Design the beam that carries the three lower wheels of a mower's left rubber track. Positions are in mm from the roller's axle along the machine, from the track's middle across it, and from the ground.

- Axles are 20 in diameter. An M10 bolt in the end of each clamps the fork's sides against the wheel's spacers. The roller's is at 0, height 100. The idlers' are at 297 fore and aft, height 118, and must slide 24 inwards and 20 outwards to tension the track.
- Idlers are 168 across, the roller 132; all have rims 24 wide with 1.5 chamfers, and hubs 64 across and 52 wide.
- The wheels' fork is 90 wide, centred on the track. A separate cheek, 45 to 49 inboard, forms its inner side.
- The chassis wall is 83 inboard, from 316 behind to 169 ahead. The beam is welded to it, top face at height 158. Two 6 mm gussets, 131 behind and 124 ahead, are welded into the corner above the beam and reach 110 out from the wall.
- Load: up to 3.4 kN on an idler, shared by both fork sides.
- Mud and stones; edges are within reach of hands. 300 a year.

One 4 mm S355 sheet, folded once, makes both the shelf that reaches the chassis wall and the outer side of the fork. Each fork side takes half of the 3.4 kN. With the axle's bolt tightened to some 25 kN and a friction of 0.1, one clamped face holds 2.5 kN. Were the bolt loose, the round axle would bear on the slot's straight edge along a line, at over 1,000 MPa, and dent it, so the bolt must stay tight. With an idler slid fully out, the 29.8 mm of sheet above the slot, even alone, would see 1,700 N x 71 mm / 592 mm³ = 204 MPa, against a yield of 355.

The load stands 83 mm out from the chassis wall, which makes 282 N m. The 4 mm shelf alone would see 218 MPa even if that were spread over the whole 485 mm seam, and the front idler lies beyond the seam's end, so the beam needs its gussets.

The idlers' slots are 98 x 20.4 mm, longer than the travel. The roller has a plain 20.4 mm hole.

All three wheels stand higher than the shelf, so it has windows 28 mm wide, 2 mm clear of each rim face. The wider hubs pass under the shelf, the idlers' by 4 mm. The idlers' windows start 196 mm from the roller and run out through the ends. With an idler slid fully in, its rim still clears the edge by about 1 mm, and the window's rounded corners by 0.5.

Ahead of the chassis wall the shelf narrows to 57 mm inboard, which leaves 8 mm beyond the cheek for its weld. The outer side is 718 mm long with round ends, and stops 83 mm above the ground. Its outline is laser cut, and the edges are broken by 0.3 mm.

The model, in CadQuery:

```python
"""Left track beam."""

import cadquery as cq

SIDES = (-1, 1)  # right, left
PLATE = 4
EDGE_BREAK = 0.3  # brushed onto the cut edges of the large sheet pieces that a hand meets
TRACK_Y = 393
TREAD = 34
IDLER_R = 84
ROLLER_R = 66
ROLLER_X = -19
AXLE_Z = TREAD + IDLER_R
ROLLER = (ROLLER_X, TREAD + ROLLER_R)
SIDE_Y = 310
BEAM_Y, BEAM_Z, BEAM_HALF = 442, 158, 316
CHEEK_Y = 2 * TRACK_Y - BEAM_Y
FLANGE_Z, FLANGE_H, FLANGE_L = 116, 66, 718
SLOT_W, SLOT_L, SLOT_X = 20.4, 98, 295
WINDOW_W, ROLLER_WINDOW, IDLER_WINDOW = 28, 116, 196
SEAM = (-335, 150)  # where beam and side plate meet


def brushed(sheet, thick, edge):
    """Outline and windows are broken on both sides."""
    # neither the edges across the sheet nor the lines along the bend are cut edges
    kept = (thick, 2 * BEAM_HALF)
    return sheet.edges().filter(
        lambda e: not (e.geomType() == "LINE" and any(abs(e.Length() - k) < 0.01 for k in kept))
    ).chamfer(edge)


def beam_flank(top, depth):
    """Outline of the beam's outer flange, with the axle slots; x = 0 at the roller."""
    upper = cq.Workplane("XY", origin=(0, 0, FLANGE_Z)).box(
        2 * BEAM_HALF, 2 * depth, top - FLANGE_Z, centered=(True, True, False)
    )
    slots = (
        cq.Workplane("XZ")
        .pushPoints([(s * SLOT_X, AXLE_Z) for s in SIDES])
        .slot2D(SLOT_L, SLOT_W)
        .extrude(depth, both=True)
    )
    return (
        cq.Workplane("XZ", origin=(0, 0, FLANGE_Z))
        .slot2D(FLANGE_L, FLANGE_H)
        .extrude(depth, both=True)
        .union(upper)
        .cut(slots)
    )


def make_right_track_beam(edge=EDGE_BREAK):
    """x = 0 at the roller, y = 0 in the middle of the track."""
    outer, cheek, side = TRACK_Y - BEAM_Y, TRACK_Y - CHEEK_Y + 8, TRACK_Y - SIDE_Y
    front = SEAM[1] - ROLLER_X
    bend = 2 * PLATE  # outer radius of the fold

    beam = (
        cq.Workplane("YZ")
        .moveTo(side, BEAM_Z)
        .lineTo(outer + bend, BEAM_Z)
        .tangentArcPoint((outer, BEAM_Z - bend), relative=False)
        .lineTo(outer, FLANGE_Z - FLANGE_H)
        .lineTo(outer + PLATE, FLANGE_Z - FLANGE_H)
        .lineTo(outer + PLATE, BEAM_Z - bend)
        .tangentArcPoint((outer + bend, BEAM_Z - PLATE), relative=False)
        .lineTo(side, BEAM_Z - PLATE)
        .close()
        .extrude(FLANGE_L, both=True)
        .intersect(beam_flank(BEAM_Z + 1, side))
    )

    top = cq.Workplane("XY", origin=(0, 0, BEAM_Z))
    roller_window = top.rect(ROLLER_WINDOW, WINDOW_W).extrude(-PLATE).edges("|Z").fillet(4)
    idler_windows = (
        top.pushPoints([(s * (IDLER_WINDOW + BEAM_HALF / 2), 0) for s in SIDES])
        .rect(BEAM_HALF, WINDOW_W)
        .extrude(-PLATE)
        .edges("|Z")
        .fillet(6)
    )
    corner = (front + side - cheek, cheek)
    notch = (
        top.polyline([(front, side), corner, (BEAM_HALF, cheek), (BEAM_HALF, side)])
        .close()
        .extrude(-PLATE)
        .edges("|Z")
        .edges(cq.selectors.NearestToPointSelector((*corner, BEAM_Z - PLATE / 2)))
        .fillet(10)
    )
    beam = beam.cut(roller_window).cut(idler_windows).cut(notch)

    # round holes stay square for their nuts and screws
    roller_hole = (
        cq.Workplane("XZ")
        .center(0, ROLLER[1])
        .circle(SLOT_W / 2)
        .extrude(side, both=True)
    )
    return brushed(beam, PLATE, edge).cut(roller_hole)


piece = make_right_track_beam()

result = piece.mirror("XZ")
```
